At the hips and ankles of a small walking robot two servos stand one behind the other, 6 mm apart, and this arm works in the gap: it sits on the rear servo's output and carries up to 0.66 N m to a connector 23 mm from that axis, over a swing of up to 80 degrees to one side. Taking the front servo's flank as datum, the 20-tooth serrated shaft (6 mm over its tips, 5.4 at its roots) comes from the rear and ends at 2.6 mm, its M3 screw with a head 5.4 mm across and 1.3 mm high goes in from the front, and the connector's 7.6 x 6 mm seat with its M2.6 thread lies at 0. Two leads leave the front flank 8.6 mm to one side of the axis, and 5.4 and 11.6 mm beyond it as seen from the connector, and must not be struck; 8,000 arms a year.

Only 6 mm is free, so I place a 3 mm blade from 2.5 to 5.5 mm. That leaves 0.5 mm to the rear servo. The serration is moulded from the rear side, 2.9 mm long, on a splined core pin, and fits without play. A 0.8 mm web closes it, and the screw's head bears on that web at 1.8 mm, which leaves 0.5 mm to the front servo.

As the joint swings, the leads come round beside the blade. Two round cuts narrow it there from 12 to 8 mm. The waist is the weakest section: 660 / (3 x 8² / 6) = 21 MPa at peak, which glass-filled nylon bears easily, damp or dry.

At the far end the arm thickens forward to the connector's seat. Two keys, 2 mm deep and 7.52 mm apart, grip it and carry the torque, so the single M2.6 screw only clamps. Its head is sunk, to stay out of the gap.

CAD program (CadQuery, mm):

```python
"""Cross drive arm. Stands between the two servos of a hip or ankle: its spline opens toward the rear one."""

import math
import cadquery as cq

DRAFT = 0.5
PILOT_2 = 1.6
CLEAR_26 = 2.8
SINK_26 = 5.3
CLEAR_3 = 3.2
SPLINE_D, SPLINE_ROOT, SPLINE_TEETH, SPLINE_H = 6, 5.4, 20, 3.4
GRIP = 0.02
BASE_T = 6
SEAT_W = 7.6
KEY_W, KEY_DEEP, KEY_L = 2.4, 2, BASE_T - 0.4  # keys that straddle a base's seat and carry the joint's torque
KEY_GAP = SEAT_W - 4 * GRIP  # tight on the drafted seat, so that no link rocks about its root screw
KEY_X = (KEY_GAP + KEY_W) / 2
ARM_26 = 26 - BASE_T / 2  # hub to root screw
ARM_IN = 2.5
ARM_OUT = 5.5
ARM_W = 12
ARM_ROOT_W = 13.4
HUB_R = 7.3
HUB_BOSS = 9.6
ROOT_SEAT = 3.7
HUB_SEAT = 4.2
GUIDE_PITCH = 8
GUIDE_AT = 7.5  # from the root screw
CROSS_GAP = 6
NECK_R = 5  # between hub and blade
CORNER_R = 1.2


def level(z):
    return cq.Workplane("XY", origin=(0, 0, z))


def bore(points, d, z0, z1):
    return level(z0).pushPoints(points).circle(d / 2).extrude(z1 - z0)


def polar(radius, degrees):
    return radius * math.cos(math.radians(degrees)), radius * math.sin(math.radians(degrees))


def spline():
    """The output shaft's serration; arms and horns push onto it without play."""
    half_pitch = 180 / SPLINE_TEETH
    return [polar((SPLINE_ROOT if k % 2 else SPLINE_D) / 2, k * half_pitch) for k in range(2 * SPLINE_TEETH)]


end = ARM_26 + BASE_T / 2 - 0.1
pad_y = ARM_26 - 0.1
bay_y = ARM_26 - GUIDE_AT
shaft_end = CROSS_GAP - SPLINE_H

# hub and blade
neck_x = ARM_W / 2 + NECK_R
neck_y = math.sqrt((HUB_R + NECK_R) ** 2 - neck_x**2)
hub_x, hub_y = (c * HUB_R / (HUB_R + NECK_R) for c in (neck_x, neck_y))
blade = (
    level(ARM_IN)
    .moveTo(-ARM_W / 2, ARM_26 - 1)
    .lineTo(ARM_W / 2, ARM_26 - 1)
    .lineTo(ARM_W / 2, neck_y)
    .tangentArcPoint((hub_x, hub_y), relative=False)
    .threePointArc((0, -HUB_R), (-hub_x, hub_y))
    .tangentArcPoint((-ARM_W / 2, neck_y), relative=False)
    .close()
    .extrude(ARM_OUT - ARM_IN, taper=1)
)

# the root widens out of the blade from y = ARM_26 - 7
root_x = ARM_ROOT_W / 2
tail_x = ARM_W - root_x
root = (
    level(ARM_IN)
    .moveTo(-tail_x, ARM_26 - 12)
    .lineTo(tail_x, ARM_26 - 12)
    .lineTo(root_x, ARM_26 - 2)
    .lineTo(root_x, end - CORNER_R)
    .tangentArcPoint((root_x - CORNER_R, end), relative=False)
    .lineTo(-root_x + CORNER_R, end)
    .tangentArcPoint((-root_x, end - CORNER_R), relative=False)
    .lineTo(-root_x, ARM_26 - 2)
    .close()
    .extrude(ARM_OUT - ARM_IN, taper=1)
)
arm = blade.union(root).faces(">Z").edges().fillet(0.7)

# bears on the base's seat, and braces the keys
seat = level(0).center(0, pad_y).rect(2 * KEY_X + KEY_W, KEY_L).extrude(ARM_IN)
keys = (
    level(0)
    .pushPoints([(side * KEY_X, pad_y) for side in (-1, 1)])
    .rect(KEY_W, KEY_L)
    .extrude(-KEY_DEEP)
    .faces("<Z")
    .edges()
    .chamfer(0.3)
)
arm = arm.union(seat).union(keys)

for side in (-1, 1):
    arm = arm.cut(
        level(0).center(side * (KEY_GAP / 2 - 0.65), pad_y).rect(1.2, 3.4).extrude(ARM_IN, taper=DRAFT)
    )
    arm = arm.cut(
        level(ARM_IN).center(side * 3.2, bay_y).rect(2.8, 4.4).extrude(1.5).edges("|Z").fillet(0.8)
    )

# root screw and cable guide
arm = arm.cut(bore([(0, ARM_26)], CLEAR_26, 0, ARM_OUT))
arm = arm.cut(
    level(ROOT_SEAT).center(0, ARM_26 + 2).slot2D(4 + SINK_26, SINK_26, 90).extrude(ARM_OUT - ROOT_SEAT)
)
guide = [(0, bay_y)] + [(side * GUIDE_PITCH / 2, bay_y + GUIDE_PITCH / 2) for side in (-1, 1)]
arm = arm.cut(bore(guide, PILOT_2, ARM_IN, ARM_OUT))

# hub
arm = arm.union(bore([(0, 0)], HUB_BOSS, ARM_IN, shaft_end - (HUB_SEAT - SPLINE_H)))
arm = arm.cut(bore([(side * 9, 8.4) for side in (-1, 1)], 10, ARM_IN, ARM_OUT))  # a waist that swings clear of the front servo's leads
arm = arm.cut(level(shaft_end).polyline(spline()).close().extrude(ARM_OUT - shaft_end))
lead_in = cq.Solid.makeCone(
    SPLINE_D / 2 + 0.15, SPLINE_ROOT / 2 - 0.05, 0.5, cq.Vector(0, 0, ARM_OUT), cq.Vector(0, 0, -1)
)
arm = arm.cut(cq.Workplane(obj=lead_in))
arm = arm.cut(bore([(0, 0)], CLEAR_3, 0, shaft_end))

result = arm
```
